This part is the release lever and pull handle of a pluggable module. x runs rearwards from the cage stop, z up from the underside, y from the middle.

It turns in two claws at y ±4.2 to 5.35, with slots 1.0 high that open to the rear; the axis is x -4.9, z 0.17. The nose it folds round has its front at x -7 and is 13.6 wide. A plastic grip, 2 mm across and 10.4 long, sits on the handle's top at x -3.9, z 9.6.

Swinging the handle forwards and down by 95 degrees must turn a latch rocker by at least 11 degrees and leave it there. The rocker pivots at x -1.25, z -0.35; its flat front arm has its top at z -0.6, out to y ±4.1. Ribs at y ±2.2 to 3.2, starting at x -4.07, can serve as a stop. The pull is 12.5 N at the grip. Yearly need: 300,000.

One length of wire can be handle, axle and cam together, so I bend it from 0.9 mm hard stainless on a wire former. All bends share a 1 mm centre-line radius, so one tool makes them.

The legs pass 0.2 mm in front of the nose. That bows them 3.6 mm off the line of pull, and they stand up to 4.7 mm beside it: 6.25 N x 5.9 mm / 0.072 mm³ is about 510 MPa, well within hard wire.

Between the claws the bar steps out into a cam loop with 1.1 mm of throw. Folded up, it clears the rocker's arm by 0.035 mm. Swung down, it turns the rocker about 12.5 degrees, passes dead centre by some 7 degrees and rests against the ribs, so the rocker's spring can't fold it back.

The two wire ends stop in the grip, 3 mm apart, where no finger can touch them.

The model, in OpenSCAD:

```openscad
// Bail.

$fn = 96;

CLEAR = 0.2;
NOSE_X = -7;
WIRE = 0.9;    // hard-drawn wire, of a temper that wraps round itself
WIRE_R = 1;
BAIL_X = -4.9;
BAIL_Z = 0.17;
BAIL_Y = 6.2;
LEG_X = NOSE_X - WIRE / 2 - CLEAR;
LEG_TOP = 8.9;
GRIP_X = -3.9;
GRIP_Z = 9.6;
// wire ends in the grip, and the cam loop
WIRE_END_Y = 1.5;
CAM = 1.1;
CAM_ANGLE = 15;
CAM_Y = 2.7;
JOURNAL_Y = 4;

// Corners of the wire's middle line, from one end in the grip round to the other.
function bail_line() =
    let (half = [
        [GRIP_X, WIRE_END_Y, GRIP_Z],
        [GRIP_X, BAIL_Y, GRIP_Z],
        [LEG_X, BAIL_Y, LEG_TOP],
        [LEG_X, BAIL_Y, BAIL_Z],
        [BAIL_X, BAIL_Y, BAIL_Z],
        [BAIL_X, JOURNAL_Y, BAIL_Z],
        [BAIL_X - CAM * cos(CAM_ANGLE), CAM_Y, BAIL_Z - CAM * sin(CAM_ANGLE)]
    ])
    concat(half, [for (i = [len(half) - 1:-1:0]) [half[i].x, -half[i].y, half[i].z]]);

function unit(v) = v / norm(v);

// Vector v turned by angle a about the unit vector k.
function turn(v, k, a) = v * cos(a) + cross(k, v) * sin(a) + k * (k * v) * (1 - cos(a));

// Direction of leg i, and the axis and angle of the bend at corner i.
function leg(p, i) = unit(p[i + 1] - p[i]);
function bend_axis(p, i) = unit(cross(leg(p, i - 1), leg(p, i)));
function bend_angle(p, i) = acos(leg(p, i - 1) * leg(p, i));

// Vector square to leg i, carried along the wire without twist.
function side(p, i) =
    i == 0 ? [1, 0, 0] : turn(side(p, i - 1), bend_axis(p, i), bend_angle(p, i));

// Wire section at c, square to direction d, starting from side u.
function ring(c, d, u) =
    [for (k = [0:$fn - 1])
        let (a = 360 * k / $fn)
        c + WIRE / 2 * (u * cos(a) + cross(d, u) * sin(a))];

// Sections round the bend at corner i.
function bend(p, i) =
    let (
        d = leg(p, i - 1),
        u = side(p, i - 1),
        axis = bend_axis(p, i),
        angle = bend_angle(p, i),
        centre = p[i] - d * WIRE_R * tan(angle / 2) + WIRE_R * cross(axis, d),
        steps = ceil($fn * angle / 360)
    )
    [for (j = [0:steps])
        let (a = angle * j / steps, dj = turn(d, axis, a))
        ring(centre - WIRE_R * cross(axis, dj), dj, turn(u, axis, a))];

// Round wire along the corners p, bent to WIRE_R at each.
module wire(p) {
    last = len(p) - 1;
    rings = concat(
        [ring(p[0], leg(p, 0), side(p, 0))],
        [for (i = [1:last - 1]) each bend(p, i)],
        [ring(p[last], leg(p, last - 1), side(p, last - 1))]
    );
    end = (len(rings) - 1) * $fn;

    polyhedron(
        points = [for (r = rings) each r],
        faces = concat(
            [[for (k = [0:$fn - 1]) k]],
            [for (i = [0:len(rings) - 2], k = [0:$fn - 1])
                let (a = i * $fn, next = (k + 1) % $fn)
                [a + k, a + $fn + k, a + $fn + next, a + next]],
            [[for (k = [$fn - 1:-1:0]) end + k]]
        ),
        convexity = 6
    );
}

wire(bail_line());
```
